This part links a gripper's head to the adapter on a robot's wrist, and houses the gripper's motor.

Datum: the adapter's wrist face, with its dowel at 0°.

- The adapter has a 76 mm flange up to 2 mm, then a pilot of 67.96 mm up to 14 mm. Four radial M4 threads lie at a height of 8 mm, at 72, 108, 252 and 288°.
- The head's flat underside has four M4 threads, 9 mm deep, on a 54 mm circle at 45°.
- The motor, 36 mm across, hangs 83 mm back from that underside. It is fitted to the head first and needs a 44 mm opening.
- The motor's lead enters from the side at 180° through an M8 gland, 12 mm across, and needs room to bend.
- The payload of 5 kg hangs 67 mm beyond the underside, with jolts of 3 g.
- Spray. 50 a year.

Everything here is round, so I turn the body from 6061-T6 as a closed sleeve, 76 mm across like the adapter's flange.

Its length follows from the motor. With the head's face at 112 mm, the motor ends at 29 mm, 15 mm clear of the adapter. The bore is 66 mm, so a long key passes beside the motor to four M4 screws in the 5 mm end wall. That wall has the 44 mm opening.

At the wrist the bore widens to 68 mm and fits over the pilot. This carries the load's moment, 5 × 29.4 × 0.171 = 25 N m in a jolt, while four countersunk radial screws keep the body on. The wall there is 4 mm, and the screw heads need 2.5 mm of it.

The gland's M8 thread is 62 mm up, beside the motor. A 13 mm flat seat gives its seal an even face on the round wall.

CAD program (FreeCAD, mm):

```python
"""Gripper body."""

import math

import FreeCAD as App
import Part
from FreeCAD import Vector

CLEAR = {2.5: 2.9, 3: 3.4, 4: 4.5, 5: 5.5, 6: 6.6, 8: 9}
SUNK_HEAD = 2.24  # ISO 10642: head diameter per mm of thread
LEAD_IN = 0.5
GRIP_D, GRIP_BORE, GRIP_BODY, ADAPTER_T, GRIP_PORT_Z = 76, 68, 112, 14, 62
GRIP_SCREWS_AT = (72, 108, 252, 288)
HEAD_PCD = 54
GRIP_MOTOR_ROOM = 44


def profile(*corners):
    """Half a section about z from corners (diameter, z)."""
    points = [Vector(d / 2, 0, z) for d, z in corners]
    return Part.Face(Part.makePolygon(points + points[:1]))


def outward(angle):
    a = math.radians(angle)
    return Vector(math.cos(a), math.sin(a), 0)


def plunge(place, out, d, depth, above=0):
    """A drill that goes in against the direction out."""
    return Part.makeCylinder(d / 2, depth + above, place + out * above, -out)


def countersunk(place, out, m, depth, above=0):
    mouth = SUNK_HEAD * m + 2 * above
    sink = Part.makeCone(mouth / 2, m / 2, (mouth - m) / 2, place + out * above, -out)
    return [plunge(place, out, CLEAR[m], depth, above), sink]


body = profile(
    (GRIP_BORE, 2 + LEAD_IN),
    (GRIP_BORE + 2 * LEAD_IN, 2),
    (GRIP_D, 2),
    (GRIP_D, GRIP_BODY - 1),
    (GRIP_D - 2, GRIP_BODY),
    (GRIP_MOTOR_ROOM, GRIP_BODY),
    (GRIP_MOTOR_ROOM, GRIP_BODY - 5),
    (GRIP_BORE - 2, GRIP_BODY - 5),
    (GRIP_BORE - 2, ADAPTER_T + 1),
    (GRIP_BORE, ADAPTER_T + 1),
).revolve(Vector(0, 0, 0), Vector(0, 0, 1), 360)

holes = []
for a in GRIP_SCREWS_AT:
    out = outward(a)
    holes += countersunk(out * ((GRIP_D - 0.6) / 2) + Vector(0, 0, 8), out, 4, 5, above=0.4)

for k in range(4):
    place = outward(45 + 90 * k) * (HEAD_PCD / 2) + Vector(0, 0, GRIP_BODY)
    holes.append(plunge(place, Vector(0, 0, 1), CLEAR[4], 5))

GRIP_PORT = Vector(0.6 - GRIP_D / 2, 0, GRIP_PORT_Z)
holes.append(plunge(GRIP_PORT, Vector(-1, 0, 0), 13, 0, above=2))
holes.append(plunge(GRIP_PORT, Vector(-1, 0, 0), 8, 6))

for hole in holes:
    body = body.cut(hole)

result = body.removeSplitter()
Part.show(result)
```
